This link of a bartending robot joins the shoulder joint to the elbow joint, whose axis is parallel and 260 mm above; 300 are needed a year. From the middle plane, it turns between shoulder cheeks 84 mm apart, on an 84 mm reducer hub ending 27 mm to the left (eight M5 on 56 mm) and a 72 × 9 mm bearing ending 40.5 mm right, while at the elbow it holds an 80 mm reducer flange (eight M3 on 72 mm) 59 mm left and a hollow bearing stub 59 mm right, with a 97 mm wide housing turning between. It also carries a 40 mm square motor lying across it, 58 mm behind and 135 mm above the shoulder axis, passes a 12.4 mm cable bundle from one hollow stub to the other, and takes peaks of 157 N m at the shoulder and 70 N m at the elbow among splashed drinks. Its right face carries a connector bracket and two cable clips, and a plastic cover on four 4 mm ball pegs closes each side over a foam gasket.

The link must house a motor and cables, so it has to be hollow. From solid it would start as a 21 kg billet, so at 300 a year I sand cast it in A356 on two cores, then mill and paint it.

- The lower end is a barrel 81 mm wide, which leaves 1.5 mm to each shoulder cheek. An 8 mm web takes the hub screws. At peak each carries 157 / 0.028 / 8 = 0.70 kN, which friction under an M5 head holds.
- The upper end is a fork, 134 mm outside and 100 mm inside, again with 1.5 mm a side. Each seat has 9 mm of metal behind it.
- Inside the fork only a 96 mm pad on each cheek is machined. The cast faces round it stand 2 mm back, so casting scatter cannot touch the housing.
- The bearing seat is 1 mm deeper than the bearing, whose outer ring can then float.
- The knee bulges backward round the motor, and a window on the right lets the cables out.

CAD program (FreeCAD, mm):

```python
"""Lower arm."""

import math
import FreeCAD as App
import Part
from FreeCAD import Vector

ARM_LENGTH = 260  # J2 to J3
DRAFT = math.tan(math.radians(1.3))
STOCK = 2  # left on castings where they are machined
WALL = 6  # cast walls
LEAD_IN = 0.5
FIT = 0.02  # interference of a press fit, and play of a slip fit
DOWEL_D, DOWEL_LENGTH = 3, 8  # clock each reducer's flange and hub
ZERO_PIN, ZERO_DEPTH = 4, 6  # each axis is zeroed with a pin through a reamed hole in each of its links
PEG_D, PEG_LENGTH, PEG_INSET = 4, 8, 6  # the covers' pegs are steel ball studs; cone-point set screws in the rims wedge behind the balls
PITCH = {2.5: 0.45, 3: 0.5, 4: 0.7, 5: 0.8, 6: 1.0, 8: 1.25}
CLEARANCE = {2.5: 2.9, 3: 3.4, 4: 4.5, 5: 5.5, 6: 6.6, 8: 8.4}
Y = Vector(0, 1, 0)
Z = Vector(0, 0, 1)


class Unit:
    """A strain-wave unit with its crossed-roller bearing."""

    def __init__(self, flange_d, flange_pcd, hub_d, hub_t, hub_pcd, screw, count):
        self.flange_d = flange_d
        self.flange_pcd = flange_pcd
        self.hub_d = hub_d
        self.hub_t = hub_t
        self.hub_pcd = hub_pcd
        self.screw = screw
        self.count = count


J2_UNIT = Unit(107, 96, 84, 24, 56, 5, 8)
J3_UNIT = Unit(80, 72, 64, 21, 52, 3, 8)
LONG_SPAN = 138
SMALL_PLATE_SCREWS = [(27, 23.5), (-26, 0), (27, -23.5)]
J2_BEARING = (55, 72, 9)
J3_BEARING = (50, 65, 7)
STUB_SCREWS = 4
J3_STUB_FLANGE = (80, 72, 3)
FORK_RELIEF = 2  # a fork's cast faces stand back so far behind the machined pads that its link runs between

CLIP_WALL = 2
CLAMP = (12, 4)  # bore and screw of a cushioned P-clip
SMALL_CLAMP = (7, 3)
JUNCTION_SCREWS = [(-13, 8.5), (13, 8.5)]
J2_SEAT = 51  # floor of the counterbores in the cheeks
SIDE_WALL = 9
J2_ZERO = (0, 49)  # in the right cheek and the barrel, in line when the lower arm is upright
ARM_HALF, ARM_GAP, BARREL_D, BARREL_HALF = 67, 50, 108, 40.5
ARM_SIDE = [(0, ARM_LENGTH, 50), (-106, 135, -110), (34, 114, 26), (66, 101, 19), (-5, 166, 111)]
ARM_MIDDLE = [(0, ARM_LENGTH, 50), (-237, 134, -213), (-19, 16, 28), (16, 6, 30), (-5, 166, 111)]
ARM_FLARE = [(0, 0), (10, 0.01), (19, 0.05), (25, 0.14), (29, 0.27), (32, 0.42), (36, 0.57), (41, 0.72), (48, 0.85), (57, 0.94), (69, 1.01)]  # y, and how far middle has become side
ARM_FORK = [(-62, 120, 12), (22, 106, -50), (84, 148, -35), (146, 176, 12), (59, 373, 12), (-134, 291, 12)]
ARM_POCKET = [(12, 183, 10), (80, 199, 10), (52, 236, 10), (21, 206, 8)]  # lightens the left cheek under its cover
ARM_WINDOW = [(38, 118, 17), (64, 109, 12), (83, 146, 12), (32, 131, 12)]  # harness opening
ARM_PEGS = [(-48, 247), (36, 295), (80, 88), (106, 165)]
LUG_SPOT = (-38, -39)
ARM_LUG, ARM_LUG_D, ARM_LUG_END = (LUG_SPOT[0], ARM_LENGTH + LUG_SPOT[1]), 10, 63
J3_SEAT, J3_BELT_ANGLE = 59, -65
ARM_PAD_D = 96
J2_WEB = 8


def polar(radius, degrees):
    return radius * math.cos(math.radians(degrees)), radius * math.sin(math.radians(degrees))


def bolt_circle(pcd, count):
    return [polar(pcd / 2, (180 + 360 * k) / count) for k in range(count)]


def rod(d, start, way, length):
    return Part.makeCylinder(d / 2, length, start, way)


def cone(d0, d1, start, way, length):
    solid = Part.makeCone(d0 / 2, d1 / 2, length)
    # the seam lies toward -x, clear of what is left of drill tips that break through
    solid.Placement = App.Placement(start, App.Rotation(Z, way) * App.Rotation(Z, 180))
    return solid


def across(d, y0, y1, x=0, z=0):
    return rod(d, Vector(x, min(y0, y1), z), Y, abs(y1 - y0))


def block(x0, x1, y0, y1, z0, z1):
    return Part.makeBox(abs(x1 - x0), abs(y1 - y0), abs(z1 - z0), Vector(min(x0, x1), min(y0, y1), min(z0, z1)))


def boss(d, y0, y1, x=0, z=0):
    """A drafted boss or core print that is d across at its end, y1."""
    return cone(d + 2 * DRAFT * abs(y1 - y0), d, Vector(x, y0, z), Y * math.copysign(1, y1 - y0), abs(y1 - y0))


def outline(circles, y=0, inset=0):
    """Arcs and their tangents round the circles (x, z, radius), at y."""
    rounds = [(x, z, r - inset) for x, z, r in circles]
    pairs = list(zip(rounds, rounds[1:] + rounds[:1]))
    normals = [math.atan2(z1 - z0, x1 - x0) - math.acos((r0 - r1) / math.hypot(x1 - x0, z1 - z0)) for (x0, z0, r0), (x1, z1, r1) in pairs]
    edges = []
    for ((x, z, r), (x1, z1, r1)), a, b in zip(pairs, normals[-1:] + normals, normals):
        sweep = (b - a) % math.tau if r > 0 else -((a - b) % math.tau)
        arc = [Vector(x + r * math.cos(t), y, z + r * math.sin(t)) for t in (a, a + sweep / 2, b)]
        edges.append(Part.Arc(*arc).toShape())
        edges.append(Part.makeLine(arc[2], Vector(x1 + r1 * math.cos(b), y, z1 + r1 * math.sin(b))))
    return Part.Wire(edges)


def blend(a, b, share):
    return [tuple(u + (v - u) * share for u, v in zip(p, q)) for p, q in zip(a, b)]


def prism(circles, y0, y1, inset=0):
    return Part.Face(outline(circles, y0, inset)).extrude(Vector(0, y1 - y0, 0))


def drafted(circles, y0, y1, inset=0):
    """The outline at y1, growing by the draft toward y0."""
    return Part.makeLoft([outline(circles, y0, inset - DRAFT * abs(y1 - y0)), outline(circles, y1, inset)], True, True)


def flowing(middle, side, levels, seam, wall=0):
    """A link's skin, which changes from its middle outline to its side outline. With a wall: the room inside it."""
    top = levels[-1][0]
    sections = [outline(blend(middle, side, share), y - wall * min(2 * y / top, 1), wall - (seam - y) * DRAFT) for y, share in levels]
    half = Part.makeLoft(sections, True, False, False, 8)
    return half.fuse(half.mirror(Vector(0, 0, 0), Y))


def fork(circles, half, radius):
    gap = prism(circles, -half, half)
    return gap.makeFillet(radius, [edge for edge in gap.Edges if abs(edge.CenterOfMass.y) > half - 0.01])


def fork_core(circles, gap, radius, pad_d, z=0):
    """It leaves a pad with machining stock round the axis, on the inside of each cheek."""
    face, high = gap + FORK_RELIEF, FORK_RELIEF + STOCK
    return fork(circles, face, radius).cut([cone(pad_d, pad_d - high, Vector(0, side * face, z), Y * -side, high) for side in (-1, 1)])


def on_rim(circles, spot):
    """The point of an outline that is nearest to a spot, and the way inward from there."""
    wire = outline(circles)
    step, passed, rim = wire.Length / 600, 0, []
    for edge in wire.OrderedEdges:
        while len(rim) * step < passed + edge.Length:
            t = edge.getParameterByLength(len(rim) * step - passed)
            rim.append((edge.valueAt(t), edge.tangentAt(t)))
        passed += edge.Length
    point, tangent = min(rim, key=lambda p: (p[0] - Vector(spot[0], 0, spot[1])).Length)
    return point, tangent.cross(Y)


# Holes of one size are listed as: name, their mouths, the way into the metal,
# how they are made (drill, tap, ream, mill or bore), diameter, depth


def hole_shape(mouth, way, how, d, depth):
    shape = [rod(d, mouth - way, way, depth + 1)]
    if how == "bore":
        shape.append(cone(d + 2 * LEAD_IN, d, mouth, way, LEAD_IN))
    if how in ("drill", "tap", "ream"):
        core, deep = pilot(how, d, depth)
        if core < d:
            shape.append(rod(core, mouth, way, deep))
        shape.append(cone(core, 0, mouth + way * deep, way, 0.3 * core))
    return shape


def pilot(how, d, depth):
    """Diameter and depth of the drill that comes first."""
    if how == "tap":
        return d - PITCH[d], depth + 2 * PITCH[d]
    return (round(d - 0.2, 1), depth + 1) if how == "ream" else (d, depth)


def drill(part, table):
    return part.cut([shape for name, mouths, way, how, d, depth in table for mouth in mouths for shape in hole_shape(mouth, way, how, d, depth)])


def at_y(y, spots, x=0, z=0):
    return [Vector(x + u, y, z + v) for u, v in spots]


def turn(spots, degrees):
    c, s = polar(1, degrees)
    return [(u * c - v * s, u * s + v * c) for u, v in spots]


def peg_holes(circles, spots, seam, proud=0):
    """Sockets for the pegs of both side covers, and the set screws' holes across them; the skin stands proud of the seam there."""
    rims, table = [on_rim(circles, spot) for spot in spots], []
    for side in (-1, 1):
        table.append(("Peg sockets", [p + way * PEG_INSET + Y * (side * seam) for p, way in rims], Y * -side, "drill", PEG_D + 0.2, PEG_LENGTH + 1))
        table += [("Peg set screw", [p - way * proud + Y * (side * (seam - PEG_LENGTH / 2))], way, "tap", 3, proud + PEG_INSET - 1) for p, way in rims]
    return table


def dowel_holes(name, mouths, way, depth=DOWEL_LENGTH / 2 + 1, tight=False):
    return name, mouths, way, "ream", DOWEL_D - FIT if tight else DOWEL_D + FIT, depth


def zero_holes(name, mouths, way, depth=ZERO_DEPTH):
    return name, mouths, way, "ream", ZERO_PIN + FIT, depth


def flange_spots(unit):
    return bolt_circle(unit.flange_pcd, unit.count)


def hub_spots(unit):
    return bolt_circle(unit.hub_pcd, unit.count)


def flange_dowel(unit):
    return [(unit.flange_pcd / 2, 0)]


def hub_dowel(unit):
    return [(unit.hub_pcd / 2, 0)]


def cheek_holes(unit, bearing, stub, z, half, seat, gap):
    """A fork's two cheeks: the reducer goes in from the left, the support stub from the right."""
    web, centre, (stub_d, stub_pcd, stub_screw) = seat - gap + STOCK, [(0, z)], stub
    return [
        ("Reducer seat", at_y(-half, centre), Y, "bore", unit.flange_d + FIT, half - seat),
        ("Hub clearance", at_y(-seat, centre), Y, "bore", unit.hub_d + 2, web + 1),
        ("Reducer screws", at_y(-seat, flange_spots(unit), z=z), Y, "tap", unit.screw, web),
        dowel_holes("Reducer dowel", at_y(-seat, flange_dowel(unit), z=z), Y),
        ("Stub recess", at_y(half, centre), -Y, "mill", stub_d + 1, half - seat),
        ("Stub seat", at_y(seat, centre), -Y, "bore", bearing[1] + 1, web + 1),
        ("Stub screws", at_y(seat, bolt_circle(stub_pcd, STUB_SCREWS), z=z), -Y, "tap", stub_screw, web),
    ]


def hub_holes(unit, bearing, half, seat, web):
    """The link inside a fork: its web is bolted to the reducer's hub through the support bearing's seat, before the bearing goes in."""
    face = unit.hub_t - seat
    return [
        ("Hub seat", at_y(-half, [(0, 0)]), Y, "bore", unit.hub_d + FIT, half + face),
        ("Web opening", at_y(face, [(0, 0)]), Y, "mill", unit.hub_pcd - 20, web + STOCK + 1),
        ("Hub screws", at_y(face, hub_spots(unit)), Y, "drill", CLEARANCE[unit.screw], web + STOCK + 1),
        dowel_holes("Hub dowel", at_y(face, hub_dowel(unit)), Y, web + STOCK + 1, tight=True),
        ("Screw face", at_y(half, [(0, 0)]), -Y, "mill", bearing[1] - 4, half - face - web),
        ("Bearing seat", at_y(half, [(0, 0)]), -Y, "bore", bearing[1] + FIT, bearing[2] + 1),  # H7: the outer ring floats along the axis
    ]


def about(spot, spots):
    return [(spot[0] + u, spot[1] + v) for u, v in spots]


def clip_screw(clip, spot, lean):
    """The screw of a clip whose loop lies at a spot (x, z), with its tab at an angle."""
    bore, screw = clip
    return about(spot, [polar(bore / 2 + CLIP_WALL + screw, lean)])


J3_MOTOR = (polar(LONG_SPAN, J3_BELT_ANGLE)[0], ARM_LENGTH + polar(LONG_SPAN, J3_BELT_ANGLE)[1])
J3_WINDOW = [(J3_MOTOR[0] + x, J3_MOTOR[1] + z, 5) for x, z in turn([(-17, -17), (17, -17), (17, 17), (-17, 17)], J3_BELT_ANGLE)]
ARM_POCKET_DEPTH = 7
ARM_JUNCTION, ARM_CLAMP, ARM_J4_CLAMP = (41, 174), ((26, 217), 32), ((55, 223), 42)
ARM_HOLES = [
    *hub_holes(J2_UNIT, J2_BEARING, BARREL_HALF, J2_SEAT, J2_WEB),
    *cheek_holes(J3_UNIT, J3_BEARING, J3_STUB_FLANGE, ARM_LENGTH, ARM_HALF, J3_SEAT, ARM_GAP),
    ("Motor plate screws", at_y(-ARM_HALF, turn(SMALL_PLATE_SCREWS, J3_BELT_ANGLE + 180), *J3_MOTOR), Y, "tap", 3, SIDE_WALL + 1.5),
    ("Junction and small clamp screws", at_y(ARM_HALF, clip_screw(SMALL_CLAMP, *ARM_J4_CLAMP) + about(ARM_JUNCTION, turn(JUNCTION_SCREWS, 180))), -Y, "tap", 3, 8),
    ("Cable clamp screw", at_y(ARM_HALF, clip_screw(CLAMP, *ARM_CLAMP)), -Y, "tap", 4, 9.5),
    zero_holes("J2 zeroing hole", at_y(BARREL_HALF, [J2_ZERO]), -Y),
    zero_holes("J3 zeroing hole", at_y(-ARM_LUG_END, [ARM_LUG]), Y, ARM_LUG_END - ARM_GAP + 0.5),
    *peg_holes(ARM_SIDE, ARM_PEGS, ARM_HALF, proud=2),
]


def arm_outside():
    barrel = [boss(BARREL_D - 2, 0, side * (BARREL_HALF + STOCK)) for side in (-1, 1)]
    lug = [(*ARM_LUG, ARM_LUG_D / 2), (ARM_LUG[0] + 10, ARM_LUG[1] + 10, ARM_LUG_D)]
    return flowing(ARM_MIDDLE, ARM_SIDE, ARM_FLARE, ARM_HALF).fuse([barrel[0].fuse(barrel[1]), drafted(lug, 0, -ARM_LUG_END)])


def arm_cores():
    """The hollow from barrel to knee with its three prints, and the fork."""
    out, face = ARM_HALF + 18, J2_UNIT.hub_t - J2_SEAT
    hollow = flowing(ARM_MIDDLE, ARM_SIDE, ARM_FLARE, ARM_HALF, WALL).cut(prism(ARM_FORK, -out, out, -WALL))
    hollow = hollow.common(block(-100, 150, SIDE_WALL - ARM_HALF, ARM_HALF - SIDE_WALL, -100, 300))
    barrel = across(BARREL_D - 2 * WALL - 2, face + J2_WEB + STOCK, BARREL_HALF - J2_BEARING[2] - 3)
    prints = [across(J2_BEARING[1] - 4 - 2 * STOCK, 0, BARREL_HALF + 18), prism(J3_WINDOW, -out, -40), prism(ARM_WINDOW, 45, out)]
    hollow = hollow.cut(across(BARREL_D - 2 * WALL, -60, face + J2_WEB + STOCK)).fuse([barrel, *prints])
    return [hollow, fork_core(ARM_FORK, ARM_GAP, 8, ARM_PAD_D, ARM_LENGTH)]


def arm_pockets():
    pocket = drafted(ARM_POCKET, -ARM_HALF - STOCK - 1, ARM_POCKET_DEPTH - ARM_HALF)
    return [pocket, boss(J2_UNIT.hub_d - 2 * STOCK, -BARREL_HALF - STOCK - 1, J2_UNIT.hub_t - J2_SEAT - STOCK)]


arm = arm_outside()
arm = arm.cut(arm_cores())
arm = arm.cut([*arm_pockets(), across(ARM_PAD_D, -ARM_GAP, ARM_GAP, z=ARM_LENGTH)])
for side in (-1, 1):
    arm = arm.cut([across(BARREL_D + 4, side * BARREL_HALF, side * 60), block(-100, 150, side * ARM_HALF, side * 90, 0, 350)])
arm = drill(arm, ARM_HOLES)

result = arm.removeSplitter()
Part.show(result)
```
